A toy robot's gearbox needs the gear that passes the drive from its second reduction stage to its output gear. It is greased, enclosed and used indoors.

1. It runs free on a fixed steel pin, 2.0 mm in diameter.
2. Distances count along that pin from the inner boss's face. The outer boss's face is at 5.6 mm.
3. Driver: pinion of 10 teeth, module 0.5, profile shift +0.2, axis 11.5 mm away, face from -0.2 to 2.2 mm.
4. Driven: gear of 30 teeth, module 0.75, profile shift -0.35, axis 14.25 mm away, face from 2.4 to 5.6 mm. Inward of its teeth it has a hub 7.2 mm in diameter.
5. The driven gear takes 150 N mm when the robot stalls and turns at 74 rpm.
6. 100,000 a year.

The axis distances settle the teeth: 2 x 11.5/0.5 - 10 = 36 on the wheel, and 2 x 14.25/0.75 - 30 = 8 on the pinion. Both are one acetal moulding, which needs no joint between them and runs well on steel.

The wheel is 1.8 mm thick and stays clear of the driven gear's face. At 18.7 mm over the tips it passes that gear's hub by 1.3 mm. The pinion is 3.4 mm long, of which about 3 mm mesh. The whole gear is 5.2 mm long, so it has 0.4 mm of end play.

At stall the pinion's tooth carries 150/11.25 = 13.3 N. At the tip, 1.58 mm above a root 1.04 mm thick, this gives 6 x 13.3 x 1.58/(3 x 1.04²) = 39 MPa; acetal bears about 60 MPa. The pinion's shift of +0.35 thickens that root. The 2.1 mm bore leaves 0.1 mm of play on the pin and 1.3 mm of wall under the teeth.

CAD program (build123d, mm):

```python
"""Third gear.

z = 0 is the wheel's inner face, and z runs toward the outer boss. With the end play shared equally, the inner boss's face lies at z = -0.2.
"""

import math
from build123d import *

U = 8  # half the length of the cylinder that cuts the bore
GAP = 0.1  # the bore is this much wider than the pin
PLAY = 0.2  # the pinion ends this far short of the driven gear's outer face
FINE_MODULE, FINE_SHIFT, FINE_BACKLASH = 0.5, 0.2, 0.07
LAST_MODULE, LAST_SHIFT, LAST_BACKLASH = 0.75, 0.35, 0.1  # the last stage bears a stalled track
WHEEL_TEETH = 36
LAST_TEETH = 8
WHEEL_W = 1.4
PINION_W = 2.4
THIRD_W = 1.8
OUTPUT_W = 3.2
FIRST_STAGE_X, STAGE_GAP = 13.2, 0.4
GEAR_PIN_D = 2
STAGE_X = [FIRST_STAGE_X + k * (WHEEL_W + STAGE_GAP) for k in range(3)]  # inner faces of the first, second and third gear, from the robot's middle
OUTPUT_X = STAGE_X[2] + THIRD_W + STAGE_GAP
STAGE_ENDS = [x + WHEEL_W + PINION_W for x in STAGE_X[:2]] + [OUTPUT_X + OUTPUT_W - PLAY]
BACKLASH = 0.15
CUT = Mode.SUBTRACT


def polar(r, degrees):
    return r * math.cos(math.radians(degrees)), r * math.sin(math.radians(degrees))


def straight(sketch, start, end, mode=Mode.ADD, plane=Plane.XY):
    return extrude(plane.offset(start) * sketch, end - start, dir=plane.z_dir, mode=mode)


def flank(module, teeth, shift, backlash, addendum, dedendum):
    """Root, and three points of the involute, each as radius and angle from the tooth's middle."""
    pressure, pitch = math.radians(20), module * teeth / 2
    base, root, tip = pitch * math.cos(pressure), pitch - module * (dedendum - shift), pitch + module * (addendum + shift)
    half = (math.pi * module / 2 + 2 * shift * module * math.tan(pressure) - backlash) / (2 * pitch) + math.tan(pressure) - pressure
    low = max(base, root + 0.2 * module)
    points = [(r, half - math.tan(a := math.acos(base / r)) + a) for r in (low, (low + tip) / 2, tip)]
    return [(r, math.degrees(a)) for r, a in [(root, points[0][1]), *points]]


def toothed(points, teeth, clock=0):
    edges = []
    for k in range(teeth):
        at = clock + 360 * k / teeth
        rise, fall = ([polar(r, at + way * a) for r, a in points] for way in (-1, 1))
        edges += [Edge.make_line(*rise[:2]), Edge.make_three_point_arc(*rise[1:]), Edge.make_line(rise[-1], fall[-1]),
                  Edge.make_three_point_arc(*fall[:0:-1]), Edge.make_line(fall[1], fall[0]),
                  Edge.make_line(fall[0], polar(points[0][0], at + 360 / teeth - points[0][1]))]
    return Sketch([Face(Wire(edges))])


def spur(teeth, module=1, shift=0, backlash=BACKLASH, addendum=1, dedendum=1.25, clock=0):
    return toothed(flank(module, teeth, shift, backlash, addendum, dedendum), teeth, clock)


def fine_wheel():
    return spur(WHEEL_TEETH, FINE_MODULE, -FINE_SHIFT, FINE_BACKLASH, addendum=0.9)


wheel_w = THIRD_W
pinion = spur(LAST_TEETH, LAST_MODULE, LAST_SHIFT, LAST_BACKLASH, addendum=0.85)
width = STAGE_ENDS[2] - STAGE_X[2]

with BuildPart() as gear:
    straight(fine_wheel(), 0, wheel_w)
    straight(pinion, wheel_w, width)
    Cylinder((GEAR_PIN_D + GAP) / 2, 2 * U, mode=CUT)

result = gear.part
```
